We need the rigid front of a supply plug, 60,000 a year. It holds three brass blades and surrounds them.

Measure y back from the rim, z up from the centre. The outlet's nose needs a cavity 29×21 mm, corners R3, floor at y 19.5. Blades sit at x ±6.5, z −4 (5×2 mm) and x 0, z 4 (6×2 mm). Each has a 7 mm flange from y 22 to 23 and a 4.2 mm barrel to y 31. Dies from above and below crimp the barrels from y 26 to 30 once your part exists.

Soft PVC, 30.5×22 mm outside, is then shot round everything behind y 21.5. It does not bond to rigid plastics, yet must hold against a 60 N pull. One blade may see 60 N along its axis, either way. Stay within 37×28 mm and end before y 36. Indoors, 250 V.

Live blades need a stiff, flame-retardant insulator, so this is PBT-GF30 V0, moulded round the blades in one shot. The cavity's wall is 1.8 mm thick, which makes the outside 33×25 mm, with 0.6° of draft.

Behind the floor the plastic is solid to y 25 and grips each blade over 4.9 mm. The flange is buried in it, so 60 N bears on about 25 mm² or more, some 2.4 MPa. Three pockets 3.5 mm deep core out the thick places between the flanges.

From y 25 to 33 only a collar continues, 26.5×18.4 mm. It is open over 21 mm above and below, so the dies reach all three barrels, and a cheek stays on each side. Grooves 2 mm wide and 0.8 mm deep across its top and bottom let the PVC key in. They need two slides in the mould.

The part in FreeCAD (millimetres):

```python
"""Shroud."""

import math

import FreeCAD as App
import Part
from FreeCAD import Vector

POLE_PITCH, EARTH_OFFSET = 13, 8
BLADE_T, BLADE_W, EARTH_W = 2, 5, 6
POLES = [(-POLE_PITCH / 2, -EARTH_OFFSET / 2),
         (POLE_PITCH / 2, -EARTH_OFFSET / 2),
         (0, EARTH_OFFSET / 2)]  # x, z
POLE_WIDTHS = [BLADE_W, BLADE_W, EARTH_W]
RIGID_DRAFT = 0.6
SOFT_DRAFT = 1
KEY_Y, KEY_W, KEY_DEPTH = 22.5, 2, 0.8  # grooves that lock the shroud in the soft PVC
SHROUD_W, SHROUD_H, SHROUD_R, SHROUD_L, RIM_R = 33, 25, 4.5, 21.5, 0.6
CAVITY_W, CAVITY_H, CAVITY_R, CAVITY_L = 29, 21, 3, 19.5
ROOT_GAP, ROOT_DEPTH = 0.3, 0.6
COLLAR_W, COLLAR_H, COLLAR_R, COLLAR_END, COLLAR_WALL = 26.5, 18.4, 3, 33, 1.8
CARRIER_END, WINDOW_W = 25, 21  # solid round the blades' roots, then open for the crimping dies
CARRIER_CORINGS = [(-8, 3.8, 6, 6), (8, 3.8, 6, 6), (0, -4, 3.4, 6)]  # x, z, width, height
FLANGE_D, FLANGE_Y, FLANGE_T = 7, 22, 1
BARREL_D, BARREL_END = 4.2, 31
POCKET_R = 0.5

Y_AXIS = Vector(0, 1, 0)


def rounded(width, height, radius, y):
    """A rounded rectangle across the part at y."""
    cx, cz = width / 2 - radius, height / 2 - radius
    arcs = []
    for i, (x, z) in enumerate([(cx, cz), (-cx, cz), (-cx, -cz), (cx, -cz)]):
        angles = [math.radians(90 * i + a) for a in (0, 45, 90)]
        arcs.append(Part.Arc(*[Vector(x + radius * math.cos(a), y, z + radius * math.sin(a))
                               for a in angles]))
    edges = []
    for arc, following in zip(arcs, arcs[1:] + arcs[:1]):
        edges.append(arc.toShape())
        edges.append(Part.makeLine(arc.EndPoint, following.StartPoint))
    return Part.Wire(edges)


def drafted(width, height, radius, start, end, draft):
    """A rounded block that has its full size at start and narrows toward end."""
    inset = abs(end - start) * math.tan(math.radians(draft))
    return Part.makeLoft([
        rounded(width, height, radius, start),
        rounded(width - 2 * inset, height - 2 * inset, radius - inset, end),
    ], True, True)


def centred_box(width, length, height, x, y, z):
    """A box centred on x and z that starts at y."""
    return Part.makeBox(width, length, height, Vector(x - width / 2, y, z - height / 2))


def blade_room(x, z, width):
    """The room that a blade takes in the carrier, with the gap round its root."""
    root = centred_box(width + 2 * ROOT_GAP, 2 * ROOT_DEPTH, BLADE_T + 2 * ROOT_GAP,
                       x, CAVITY_L - ROOT_DEPTH, z)
    blade = centred_box(width, FLANGE_Y - CAVITY_L, BLADE_T, x, CAVITY_L, z)
    flange = Part.makeCylinder(FLANGE_D / 2, FLANGE_T, Vector(x, FLANGE_Y, z), Y_AXIS)
    barrel = Part.makeCylinder(BARREL_D / 2, BARREL_END - FLANGE_Y - FLANGE_T,
                               Vector(x, FLANGE_Y + FLANGE_T, z), Y_AXIS)
    return root.multiFuse([blade, flange, barrel])


def make_shroud():
    shell = drafted(SHROUD_W, SHROUD_H, SHROUD_R, 0, SHROUD_L, RIGID_DRAFT)
    cavity = drafted(CAVITY_W, CAVITY_H, CAVITY_R, CAVITY_L, 0, -RIGID_DRAFT)
    part = shell.cut(cavity)
    rim = min(part.Faces, key=lambda face: face.CenterOfMass.y)
    part = part.makeFillet(RIM_R, rim.Edges)

    # carrier, moulded round the blades' flanges, with a cheek on each side of the crimps
    collar = drafted(COLLAR_W, COLLAR_H, COLLAR_R, SHROUD_L, COLLAR_END, RIGID_DRAFT)
    pocket = drafted(COLLAR_W - 2 * COLLAR_WALL, COLLAR_H - 2 * COLLAR_WALL, POCKET_R,
                     COLLAR_END, CARRIER_END, RIGID_DRAFT)
    # the window's rounded corners lie clear of the collar
    window = drafted(WINDOW_W, SHROUD_H, POCKET_R, COLLAR_END, CARRIER_END, RIGID_DRAFT)
    part = part.fuse(collar).cut(pocket).cut(window)

    for x, z, width, height in CARRIER_CORINGS:
        coring = drafted(width, height, COLLAR_R - COLLAR_WALL, CARRIER_END, SHROUD_L, SOFT_DRAFT)
        part = part.cut(coring.translated(Vector(x, 0, z)))

    for z in (-COLLAR_H / 2, COLLAR_H / 2):
        part = part.cut(centred_box(SHROUD_W, KEY_W, 2 * KEY_DEPTH, 0, KEY_Y - KEY_W / 2, z))

    for (x, z), width in zip(POLES, POLE_WIDTHS):
        part = part.cut(blade_room(x, z, width))
    return part.removeSplitter()


result = make_shroud()
Part.show(result)
```
